Spring reeds are the outlet valves of a rotary vane vacuum pump. Each needs a piece above it that clamps its root and limits how far it opens.

- Datum: the line where the reed leaves its clamp, on a flat iron seat.
- Reed: stainless, 0.4 mm thick and 28 mm wide, 36 mm clamped and 58 mm free. Its 20 mm port is centred 44 mm from the line.
- Two M6 threads in the seat lie 14 and 28 mm behind the line.
- The reed should rise about 3 mm over the port, with little bending stress at its root: it beats 73 times a second.
- Room: 48 mm behind the line, 68 mm ahead and 46 mm upward. Reeds stand side by side at a pitch of 36 mm.
- Surroundings: hot oil and gas.
- Four per pump make 1,600 a year.

I cut the stop from 3 mm mild steel by laser, bend it once and tumble it. One strip does both jobs: the flat 36 mm tail clamps the reed under two screws, through 6.6 mm holes, and the free end leans up by 4°.

At that angle the stop stands 44 x tan 4° = 3.1 mm above the shut reed over the port, and 4 mm at the reed's tip. The reed bends in a curve, so it has risen 4 x 2 x 44 / 130 = 2.7 mm over the port when its tip touches, which is still about the 3 mm asked for. When the tip touches, the stress at the reed's root is 3 x 190,000 x 0.4 x 4 / (44 x 130) = 160 N/mm², which is low for spring steel. A steeper stop would raise it in proportion.

The stop is as long and as wide as the reed, so the tip meets metal across its whole width. At 28 mm wide, neighbouring stops stay 8 mm apart.

CAD program (FreeCAD, mm):

```python
"""Reed stop. Clamps the reed and limits its lift.
Origin where the reed leaves its clamp, on the reed's upper face, 0.4 above the seat"""

import FreeCAD as App
import Part
from FreeCAD import Vector
from math import cos, radians, sin, tan

CLEAR = {3: 3.4, 4: 4.5, 5: 5.5, 6: 6.6, 8: 9, 10: 11, 12: 14.5}
REED_W = 28
REED_FREE = 58
REED_TAIL = 36
REED_LIFT = 4
REED_HOLES, STOP_T = (-14, -28), 3

lift = radians(REED_LIFT)
x0 = -REED_W / 2
tip = Vector(x0, REED_FREE * cos(lift), REED_FREE * sin(lift))
tip_top = tip + Vector(0, -STOP_T * sin(lift), STOP_T * cos(lift))
tail = Vector(x0, -REED_TAIL, 0)
tail_top = Vector(x0, -REED_TAIL, STOP_T)

# Both faces of the bend share one centre
centre = Vector(x0, -2 * STOP_T * tan(lift / 2), 2 * STOP_T)


def bend(r):
    """Start, middle and end of the bend at radius r."""
    return [centre + Vector(0, r * sin(a), -r * cos(a)) for a in (0, lift / 2, lift)]


lower = bend(2 * STOP_T)
upper = bend(STOP_T)
outline = Part.Wire([
    Part.makeLine(tail, lower[0]),
    Part.Arc(*lower).toShape(),
    Part.makeLine(lower[2], tip),
    Part.makeLine(tip, tip_top),
    Part.makeLine(tip_top, upper[2]),
    Part.Arc(upper[2], upper[1], upper[0]).toShape(),
    Part.makeLine(upper[0], tail_top),
    Part.makeLine(tail_top, tail),
])
part = Part.Face(outline).extrude(Vector(REED_W, 0, 0))

for y in REED_HOLES:
    part = part.cut(Part.makeCylinder(CLEAR[6] / 2, STOP_T, Vector(0, y, 0)))

result = part
Part.show(result)
```
